In an RF matching network, the rotor of a variable capacitor is earthed through a thin spring-metal strip. This part joins the strip's foot to the mounting wall and holds it at the right height.

- **Wall:** bare aluminium sheet, 3 mm thick, with a 4.5 mm hole. An M4 × 10 screw comes through from the back.
- **Strip:** its silvered foot is 0.4 mm thick and lies parallel to the wall, with its underside 40 mm above it. The foot is 20 mm wide and reaches 8 mm past the middle of its 4.5 mm hole, which is in line with the wall's. An M4 × 8 screw holds it.
- **Room:** the side of a sheet-metal cover stands 13 mm from the common axis of the holes.
- **Current:** up to 26 A at 13.56 MHz, with little loss. Mechanical load is only that of the screws.
- **Air:** dry, moved by a fan.
- **Quantity:** 40 a year.

A plain round pillar does the job: 40 mm long to meet the strip's foot, with an M4 thread in each end. It works either way up and at any angle.

Brass C360 is easily turned and tapped, which suits 40 a year. RF current runs only in the skin, so girth counts and a solid core costs nothing electrically. At 14 mm diameter, even bare brass with a skin of 35 µm would have about 0.0017 ohm and take 26² × 0.0017 = 1.15 W. Silver plating lowers that and keeps the two end joints conducting well.

The 14 mm end lies wholly under the foot, and the side stays 6 mm from the cover. The screws enter by 10 − 3 = 7 mm and 8 − 0.4 = 7.6 mm, so threads 9 mm deep let both clamp before they bottom. The end edges have 0.5 mm chamfers.

The model, in CadQuery:

```python
"""Earth post."""

import cadquery as cq

POST_H = 40
EARTH_POST_D = 14
TAP_DRILL = {3: 2.5, 4: 3.3, 5: 4.2, 6: 5, 8: 6.8}
TAP_DEEP, RUN_OUT, DRILL_POINT = {3: 9, 4: 9, 5: 10.5, 8: 18}, 2, 0.3  # a blind thread's depth, the drill's way beyond it, its point in diameters


def blind_thread(d):
    """A thread down from the origin, with its drilled hole, which ends in the drill's point."""
    drill = TAP_DRILL[d]
    deep = TAP_DEEP[d]
    end = deep + RUN_OUT
    return (
        cq.Workplane("XZ")
        .polyline([
            (0, 0),
            (d / 2, 0),
            (d / 2, -deep),
            (drill / 2, -deep),
            (drill / 2, -end),
            (0, -end - DRILL_POINT * drill),
        ])
        .close()
        .revolve(360, (0, 0, 0), (0, 1, 0))
    )


def make_post(d, height):
    """A pillar with an M4 thread in each end."""
    thread = blind_thread(4)
    return (
        cq.Workplane("XY")
        .circle(d / 2)
        .extrude(height)
        .faces("<Z or >Z")
        .edges()
        .chamfer(0.5)
        .cut(thread.rotate((0, 0, 0), (1, 0, 0), 180))
        .cut(thread.translate((0, 0, height)))
    )


result = make_post(EARTH_POST_D, POST_H)
```
